- Purpose: a fixed pin on top of a column, on which a head with a spring balancer swivels.
- Datum: the column's top face, z = 0.
- Column: pilot bore 10 mm, 7.5 deep, then an M8 thread down to 24 mm.
- A loose stop disc, bore 10.2 and 3.5 thick, lies on the top face and must be clamped by this part.
- Two 6801 bearings (12 x 21 x 5) at z = 12 to 17 and 157.5 to 162.5. Their inner rings stand still.
- Between them turns a bush with a 12.5 mm bore. Grease of 100 Pa s in the gap should damp the swivel by about 40 N mm s per radian.
- An M5 screw from above, with a washer, keeps the head on.
- Loads: 3.6 kN upward on the disc, in blows; a rope pull of 58 N at 35 mm off the axis; 22 N of head at up to 100 mm.
- 150 a year.

One turned piece does the clamping and carries both bearings, so they share an axis. Free-cutting steel suits the long turning job. Both seats are cut in one chucking, with the tailstock in.

A 9.98 mm pilot centres it in the column, and an M8 stud to 20 mm deep pulls a 16 mm shoulder onto the disc. The weakest section is the 6.2 mm relief behind the thread: 3.6 kN / 30 mm² = 120 MPa.

Both seats are 11.99 mm, an easy fit for standing inner rings. The shank between them is 11.6 mm, which leaves a 0.45 mm gap to the bush. That gives 2π x 100 Pa s x (6 mm)³ x 138 mm / 0.45 mm, or about 42 N mm s per radian.

Rope and head bend it with at most 4.2 N m, or 28 MPa in the shank. Two flats, 13 mm across, take a spanner before the head goes on.

CAD program (CadQuery, mm):

```python
"""Head journal. Screws into the column's top (z = 0), clamps the lift stop and carries both of the head's bearings."""

from math import radians, tan
import cadquery as cq

PITCH = {3: 0.5, 4: 0.7, 5: 0.8, 6: 1.0, 8: 1.25, 10: 1.5}
LEAD_IN, PRESS = 0.5, 0.02  # chamfer on the pilot and the upper seat; how much smaller the pilot is than its bore
DRILL_POINT = tan(radians(31))  # height of a 118 degree point over its radius
COLUMN_L = 700
PILOT_D = 10
PILOT_L = 6
LIFT_STOP_T = 3.5
HEAD_Z = 704
HEAD_H = 162
HEAD_LIP = 3
BEARING_W = 5
ABUTMENT_D = 14.5
INNER_SEAT_D = 11.99
HEAD_BUSH_Z = 7.5
HEAD_BUSH_SEAT = 5.5
HEAD_BUSH_L = HEAD_H - HEAD_LIP - HEAD_BUSH_Z
SHANK_D = 11.6
HEAD_BEARINGS_Z = [HEAD_Z + HEAD_BUSH_Z + z for z in (HEAD_BUSH_SEAT - BEARING_W, HEAD_BUSH_L - HEAD_BUSH_SEAT)]
JOURNAL_TOP, JOURNAL_TAP_DEPTH = HEAD_BEARINGS_Z[1] + BEARING_W + 0.1 - COLUMN_L, 14
SHOULDER_D, SHOULDER_TOP, FLATS_AF, FLATS_L = 16, 11, 13, 6
STUD_END, STUD_RELIEF = -20, (6.2, 2.5)  # M8


def turned(points):
    """Half a section through (radius, z), revolved about z."""
    return cq.Workplane("XZ").polyline(points).close().revolve(360, (0, 0), (0, 1))


def tap_drill(d):
    return round(d - PITCH[d], 1)


def tap_drill_depth(d, depth):
    return depth + 3 * PITCH[d]


def tapped(d, depth):
    """A blind hole down from z = 0 with its drill point; the thread has a smaller, deeper core."""
    r, deep = tap_drill(d) / 2, tap_drill_depth(d, depth)
    return turned([(0, 0), (d / 2, 0), (d / 2, -depth), (r, -depth), (r, -deep), (0, -deep - r * DRILL_POINT)])


pilot, seat, shank, relief, c = (PILOT_D - PRESS) / 2, INNER_SEAT_D / 2, SHANK_D / 2, STUD_RELIEF[0] / 2, LEAD_IN
low, high = (z - COLUMN_L for z in HEAD_BEARINGS_Z)

journal = turned([
    (0, STUD_END), (8 / 2 - 1, STUD_END), (8 / 2, STUD_END + 1), (8 / 2, -PILOT_L - STUD_RELIEF[1]), (relief, -PILOT_L - STUD_RELIEF[1]),
    (relief, -PILOT_L), (pilot - c, -PILOT_L), (pilot, c - PILOT_L), (pilot, LIFT_STOP_T), (SHOULDER_D / 2, LIFT_STOP_T),
    (SHOULDER_D / 2, SHOULDER_TOP), (ABUTMENT_D / 2, SHOULDER_TOP), (ABUTMENT_D / 2, low), (seat, low), (seat, low + BEARING_W),
    (shank, low + BEARING_W + 1), (shank, high - 1), (seat, high), (seat, JOURNAL_TOP - c), (seat - c, JOURNAL_TOP), (0, JOURNAL_TOP),
])

flats = (
    cq.Workplane("XY", origin=(0, 0, SHOULDER_TOP))
    .rarray(FLATS_AF + SHOULDER_D, 1, 2, 1)
    .rect(SHOULDER_D, SHOULDER_D)
    .extrude(-FLATS_L)
)

result = journal.cut(flats).cut(tapped(5, JOURNAL_TAP_DEPTH).translate((0, 0, JOURNAL_TOP)))
```
